We need a permanent pivot for two joints of a pair of locking pliers. Each joint has a forged piece 6.0 mm thick that turns between two walls of 2 mm steel sheet. The walls' inner faces are 6.4 mm apart, and that gap must survive assembly: if the walls are drawn together, the joint seizes.

The forged piece has a 5.7 mm hole. The holes in the walls can be made to suit you, and may differ from each other. The joint normally carries 1,900 N across the pivot, shared by both walls, and up to 7,000 N if the tool is set too tight. It turns through a few tens of degrees each time the tool is used. Nothing limits you outside the walls except the user's hand, so leave no sharp edges. With two in each tool, the yearly need is 40,000.

A plain rivet swells and pulls the walls together as it is set. This one has a shoulder instead. The 5.5 mm shank passes the near wall and the gap, 8.4 mm in all, and stops against the inner face of the far wall. Only a 4.5 mm tenon goes on through. Setting the tenon clamps the far wall against the shoulder, and the 6.4 mm gap stays.

The tenon is the weakest section. Half the normal load on its 15.9 mm² is 950 / 15.9 = 60 MPa in shear. At 7,000 N it is 220 MPa, near soft steel's limit and to be tested. The shank runs with 0.2 mm of play in the forged piece.

C10C wire is cold headed, which suits 40,000 a year, and is soft enough to close at assembly. The made head is a dome 8 mm across, the closed one 6.5 mm. Both are smooth to the hand.

The part in CadQuery (millimetres):

```python
"""Pivot rivet."""

import math

import cadquery as cq

SHEET = 2
JAW_T = 6
SIDE_PLAY = 0.2
FIXED_T = JAW_T + 2 * SIDE_PLAY  # the gap between the walls' inner faces
CHEEK = FIXED_T / 2 + SHEET  # half the width over the two walls
PIVOT_D = 5.5
TENON_D = 4.5
DOME = (8, 2)
SPUN = (6.5, 1.3)
PIVOT_RIVET = (PIVOT_D, TENON_D, 2 * CHEEK, DOME, SPUN)


def revolved(profile):
    """A round body about z from (diameter, z) corners."""
    return (
        cq.Workplane("XZ")
        .polyline([(d / 2, z) for d, z in profile])
        .close()
        .revolve(360, (0, 0, 0), (0, 1, 0))
    )


def domed(d, tenon, grip, head, closing):
    """A rivet as set, with its head toward +z."""
    rivet = revolved([
        (0, grip / 2),
        (d, grip / 2),
        (d, SHEET - grip / 2),
        (tenon, SHEET - grip / 2),
        (tenon, -grip / 2),
        (0, -grip / 2),
    ])
    for side, (across, high) in ((1, head), (-1, closing)):
        rise = high - 0.2  # the dome stands on a 0.2 rim
        radius = ((across / 2) ** 2 + rise**2) / (2 * rise)
        angle = math.atan2(rise, across / 2)  # from the crown to halfway down the arc
        middle = (radius * math.sin(angle), side * (grip / 2 + high - radius * (1 - math.cos(angle))))
        dome = (
            cq.Workplane("XZ")
            .moveTo(0, side * (grip / 2 + high))
            .lineTo(0, side * grip / 2)
            .lineTo(across / 2, side * grip / 2)
            .lineTo(across / 2, side * (grip / 2 + 0.2))
            .threePointArc(middle, (0, side * (grip / 2 + high)))
            .close()
            .revolve(360, (0, 0, 0), (0, 1, 0))
        )
        rivet = rivet.union(dome)
    return rivet


result = domed(*PIVOT_RIVET)
```
